A sealed camera looks forward from under the brow of a mower's top cap. It needs a clear cover against grass, branches and fingers.
Datum: the lens's front, on its axis; x forward, y left, z up, mm.
1. Lens: Ø14, and Ø16 from 6 behind its front.
2. Brow above: hollow, with a 2.5 skin whose inside is at about z 20 over x 5, y 0. Its rim and its screw bosses end at z 11. Open below that from x −13 forward; its front edge at about x 21. Screws 2.9 go up into the bosses at x −6, y ±36.
3. Body shell below: at z −9 its surface passes through (3,0) (1,±31) (−7,±55) (−25,±73), and falls away forward.
4. The cover must close the whole gap between brow and shell, with no seam across the view.
5. Sun, rain and hose jets; the camera has its own seal.
6. Yearly need: 20,000.

Branches and fingers will hit it, so the material is polycarbonate, which is clear and tough, in a UV-stabilised grade, as the plain one yellows in the sun. It is injection moulded between polished mould halves, 2 mm thick but for a thinner lip above the view, so that the view isn't distorted by changes in wall.

One curved band runs from side to side, about 150 mm wide, and no joint crosses the view. Its inner face stands about 5 mm ahead of the lens and leans back by some 5 degrees above the shell.

A flange along the top lies flat under the brow's screw bosses and takes the two screws in 3.3 mm holes, out of sight. The flange is notched in the middle, to pass the lens as the cover is put up from below. The notch runs 2 mm ahead of the lens's front, as one that ended level with it would scrape the glass. The lower edge follows the shell's surface with a 0.4 mm gap, so the two don't rub. No gasket is needed, as the camera is sealed itself.

A lip closes the gap at the top. The brow is hollow, and its rim stands up to 12 mm ahead of the flange's front edge, so without a lip grass, twigs and water could come up behind the rim and over the flange to the lens. The lip stands up into the brow and follows the skin there with a 0.4 mm gap. It is some 8.5 mm high in the middle, lower toward the sides, and ends where the cover passes under the rim. Both its faces taper upward, to leave the mould, so in the middle it thins from about 1.9 mm at its foot to 1.6 at its top.

CAD program (build123d, mm):

```python
"""Camera window. x runs forward from the mower's rear axle, y to the left, z up from the ground; the lens's front is at (401, 0, 229)."""

import functools
import math
from build123d import *

SKIN, THIN = 2.5, 2.0  # the brow's skin; this cover's wall
DRAFT, GAP = 1.0, 0.4  # the usual draft; the seam between two covers
SMALL_CLEAR = 3.3
HULL = [  # the silver shell: one profile of (x, y, z) a row, from the sill up to the ridge
    [(-120, 0, 60), (-118, 0, 130), (-115, 0, 195), (-113, 0, 215), (-111, 0, 229), (-104, 0, 237), (-94, 0, 249), (-84, 0, 259), (-70, 0, 261), (-56, 0, 262)],
    [(-95, 115, 60), (-94, 112, 130), (-92, 108, 195), (-91, 106, 215), (-90, 103, 229), (-85, 94, 237), (-78, 76, 249), (-70, 56, 259), (-58, 33, 261), (-44, 9, 262)],
    [(-25, 160, 60), (-25, 156, 130), (-25, 150, 195), (-25, 147, 215), (-25, 143, 229), (-24, 130, 237), (-22, 105, 250), (-20, 78, 259), (-16, 45, 261), (-8, 12, 262)],
    [(45, 166, 60), (45, 161, 130), (45, 153, 195), (45, 149, 215), (45, 145, 228), (45, 132, 236), (45, 105, 248), (45, 75, 258), (45, 45, 261), (40, 12, 262)],
    [(118, 171, 60), (118, 166, 130), (118, 156, 190), (118, 149, 214), (118, 146, 225), (118, 136, 229), (118, 112, 236), (118, 85, 245), (114, 48, 256), (96, 12, 262)],
    [(190, 174, 60), (190, 167, 125), (190, 154, 180), (190, 147, 203), (190, 144, 213), (190, 134, 218), (190, 116, 224), (190, 95, 232), (182, 52, 246), (150, 12, 262)],
    [(264, 176, 60), (264, 166, 120), (264, 151, 170), (264, 145, 192), (264, 142, 202), (264, 132, 207), (264, 115, 215), (264, 95, 225), (250, 52, 240), (202, 11, 262)],
    [(320, 178, 60), (320, 166, 115), (320, 154, 155), (320, 147, 175), (320, 141, 187), (320, 130, 196), (320, 113, 208), (319, 92, 221), (300, 50, 237), (240, 10, 262)],
    [(360, 171, 60), (360, 162, 105), (360, 153, 132), (360, 146, 149), (360, 136, 165), (359, 124, 182), (358, 107, 200), (355, 86, 219), (332, 46, 236), (264, 9, 262)],
    [(398, 142, 60), (395, 136, 105), (393, 130, 132), (392, 125, 150), (391, 120, 166), (389, 112, 182), (385, 98, 200), (380, 77, 220), (353, 41, 236), (280, 8, 262)],
    [(428, 102, 60), (424, 98, 105), (421, 95, 132), (419, 93, 150), (418, 90, 166), (414, 85, 182), (407, 74, 200), (398, 58, 220), (367, 31, 236), (290, 6, 262)],
    [(440, 55, 60), (436, 53, 105), (433, 52, 132), (431, 51, 150), (430, 50, 166), (425, 47, 182), (417, 41, 200), (406, 32, 220), (374, 17, 236), (295, 3, 262)],
    [(442, 0, 60), (438, 0, 105), (435, 0, 132), (433, 0, 150), (432, 0, 166), (427, 0, 182), (419, 0, 200), (408, 0, 220), (376, 0, 236), (297, 0, 262)]]
WINDOW = [(340, 0), (342, 50), (356, 82), (378, 82), (395, 71), (405, 50), (410, 25), (411, 0)]  # the camera window's foot
WINDOW_X = 388
BROW_Z = 240
WINDOW_SCREW = (395, 36)
CAP = [[(68, 0, 200), (68, 36, 200), (69, 60, 200), (76, 78, 200), (100, 92, 200), (134, 103, 200), (177, 107, 200), (237, 106, 200), (296, 104, 200), (334, 101, 200), (368, 95, 200), (396, 80, 200), (415, 54, 200), (423, 26, 200), (425, 0, 200)],
       [(76, 0, 263), (76, 35, 262), (78, 55, 260), (86, 69, 258), (110, 81, 255), (143, 92, 253), (183, 97, 252), (241, 94, 251), (299, 88, 249), (337, 84, 248), (368, 78, 246), (395, 67, 244), (413, 47, 243), (420, 23, 243), (422, 0, 243)],
       [(87, 0, 276), (87, 32, 276), (92, 47, 276), (99, 56, 276), (119, 65, 276), (148, 74, 276), (185, 78, 276), (240, 75, 276), (297, 69, 276), (333, 64, 276), (361, 57, 276), (383, 48, 276), (396, 35, 276), (402, 17, 276), (404, 0, 276)]]  # the top cap, whose front is the brow
CROWN, CROWN_R = [(55, 269), (150, 271), (230, 269), (300, 265), (365, 258), (436, 246)], 310  # the cap's top: spine and cross radius


def slope(degrees):
    return math.tan(math.radians(degrees))


def pairs(points):
    """Each point and its twin on the other side."""
    return [(p[0], s * p[1], *p[2:]) for p in points for s in (-1, 1)]


def rectangle(x0, x1, y0, y1):
    return [(x0, y0), (x1, y0), (x1, y1), (x0, y1)]


def mitre(a, b):
    """The step that lies 1 from two faces with the normals a and b."""
    return (a + b) / (1 + a.dot(b))


def rounded(points, radii):
    """A closed wire through corners, each rounded to its radius."""
    p, edges, arcs = [Vector(v) for v in points], [], []
    for k, r in enumerate(radii):
        if not r:
            arcs.append([p[k]] * 3)
            continue
        a, b = (p[k - 1] - p[k]).normalized(), (p[(k + 1) % len(p)] - p[k]).normalized()
        half = math.radians(a.get_angle(b)) / 2
        arcs.append((p[k] + a * (r / math.tan(half)), p[k] + (a + b).normalized() * (r / math.sin(half) - r), p[k] + b * (r / math.tan(half))))
    for k, r in enumerate(radii):
        edges += [Edge.make_three_point_arc(*arcs[k])] if r else []
        edges.append(Edge.make_line(arcs[k][2], arcs[(k + 1) % len(p)][0]))
    return Wire(edges)


def grown(corners, radii, by, z):
    """The wire of a plan at height z, moved outward."""
    p = [Vector(c) for c in corners]
    radii = radii if isinstance(radii, (list, tuple)) else [radii] * len(p)
    hand = math.copysign(1, sum(p[k - 1].cross(p[k]).Z for k in range(len(p))))
    out = [(p[k] - p[k - 1]).cross(Vector(0, 0, hand)).normalized() for k in range(len(p))]
    turns = [(out[k], out[(k + 1) % len(p)]) for k in range(len(p))]
    return rounded([v + mitre(a, b) * by + Vector(0, 0, z) for v, (a, b) in zip(p, turns)],
                   [r and max(r + by * math.copysign(1, a.cross(b).Z * hand), 0.3) for r, (a, b) in zip(radii, turns)])


def prism(corners, root, tip, radii=0, grow=0.0, draft=DRAFT, plane=Plane.XY):
    """A plan drawn from its root to its tip, where it is smaller by the draft."""
    if not draft:
        return plane * Solid.extrude(Face(grown(corners, radii, grow, root)), (0, 0, tip - root))
    return plane * Solid.make_loft([grown(corners, radii, grow, root), grown(corners, radii, grow - abs(tip - root) * slope(draft), tip)], True)


def peg(x, y, root, tip, d, draft=0.6, plane=Plane.XY):
    """A boss or hole, d across at its tip."""
    at, length = Plane((x, y, root), z_dir=(0, 0, tip - root)), abs(tip - root)
    return plane * (Solid.make_cone(d / 2 + length * slope(draft), d / 2, length, at) if draft else Solid.make_cylinder(d / 2, length, at))


def bore(x, y, z0, z1, d, plane=Plane.XY):
    return peg(x, y, z0, z1, d, 0, plane)


def beyond(point, normal):
    """All that lies past a plane."""
    return Plane(point, z_dir=normal) * Solid.make_box(2000, 2000, 1000, Plane((-1000, -1000, 0)))


def stack(rings, wall=0.0, ruled=True):
    """A solid through closed rings, from a level bottom ring up to a level top ring. With wall: the room inside it, open below."""
    grid = [[Vector(p) for p in r] + [Vector(x, -y, z) for x, y, z in r[-2:0:-1]] for r in rings]
    count, up, wires = len(grid[0]), Vector(0, 0, 1), []
    steps = [sum((r[(k + 1) % count] - r[k]).length for r in grid) / len(grid) for k in range(count)]
    for i, ring in enumerate(grid):
        points = []
        for k, p in enumerate(ring):
            along = (ring[(k + 1) % count] - p) * (steps[k - 1] / steps[k]) + (p - ring[k - 1]) * (steps[k] / steps[k - 1])
            normals = [(grid[j + 1][k] - grid[j][k]).cross(along).normalized() for j in (i - 1, i) if 0 <= j < len(grid) - 1]
            points.append(p - mitre(normals[0], normals[-1] if 0 < i < len(grid) - 1 else up) * wall)
        wires.append(Wire([Edge.make_spline(points, periodic=True, parameters=[sum(steps[:k]) for k in range(count + 1)])]))
    return Solid.make_loft(wires, ruled)


def level(plan, z, grow=0.0):
    """A ring at one height, a little larger or smaller about the middle of the nose."""
    return [(x + grow * (x - 340) / 100, y + grow * y / 140, z) for x, y in plan]


def smoothed(points):
    """Points on the cubic B-spline that a profile spans, three to a step."""
    p = [Vector(v) for v in points]
    p = [p[0] * 2 - p[1], *p, p[-1] * 2 - p[-2]]
    blend = lambda a, b, c, d, t: (a * (1 - t) ** 3 + b * (3 * t ** 3 - 6 * t * t + 4) + c * (1 + 3 * t * (1 + t - t * t)) + d * t ** 3) / 6
    return [tuple(blend(*p[k:k + 4], j / 3)) for k in range(len(p) - 3) for j in range(3)] + [tuple(p[-2])]


def minus(*shapes):
    add(list(shapes), mode=Mode.SUBTRACT, clean=False)


@functools.cache
def hull(wall=0.0):
    return stack(list(zip(*map(smoothed, HULL))), wall, ruled=False)


@functools.cache
def window_body(wall=0.0):
    return stack([level(WINDOW, 205, 1), level(WINDOW, 219, 0.5), level(WINDOW, 222, -3), level(WINDOW, BROW_Z, -5)], wall)


@functools.cache
def crown(wall=0.0):
    half, wires = 120, []
    for x, z in CROWN:
        edge = z - CROWN_R + math.sqrt(CROWN_R ** 2 - half ** 2) - wall * 1.08
        a, b = (x, -half, edge), (x, half, edge)
        wires.append(Wire([Edge.make_three_point_arc(a, (x, 0, z - wall), b), *Wire.make_polygon([b, (x, half, 180), (x, -half, 180), a], close=False).edges()]))
    return Solid.make_loft(wires)


@functools.cache
def cap_body(wall=0.0):
    return stack(CAP, wall) & crown(wall)


def window_lip():
    """Stands on the flange and closes the gap up to the brow's skin; it ends where the cover passes under the brow's rim."""
    outer = stack([level(WINDOW, BROW_Z - 1, -5.4), level(WINDOW, BROW_Z + 13, -5.8)])
    inner = stack([level(WINDOW, BROW_Z - 2, -8.2), level(WINDOW, BROW_Z + 14, -7.8)])
    return (outer & prism(rectangle(WINDOW_X, 420, -65, 65), BROW_Z - 2, BROW_Z + 20)).cut(inner) & cap_body(SKIN + GAP)


@functools.cache
def make_window():
    with BuildPart() as window:
        add(window_body())
        minus(window_body(THIN), beyond((WINDOW_X + GAP, 0, 190), (-1, 0, slope(DRAFT))))
        minus(hull(-GAP), prism(rectangle(370, 403, -29, 29), 225, 250, 3, draft=0))  # the notch clears the lens's front by 2
        minus(*(bore(x, y, 230, 250, SMALL_CLEAR) for x, y in pairs([WINDOW_SCREW])))
        add(window_lip(), clean=False)
    return window.part


result = make_window()
```
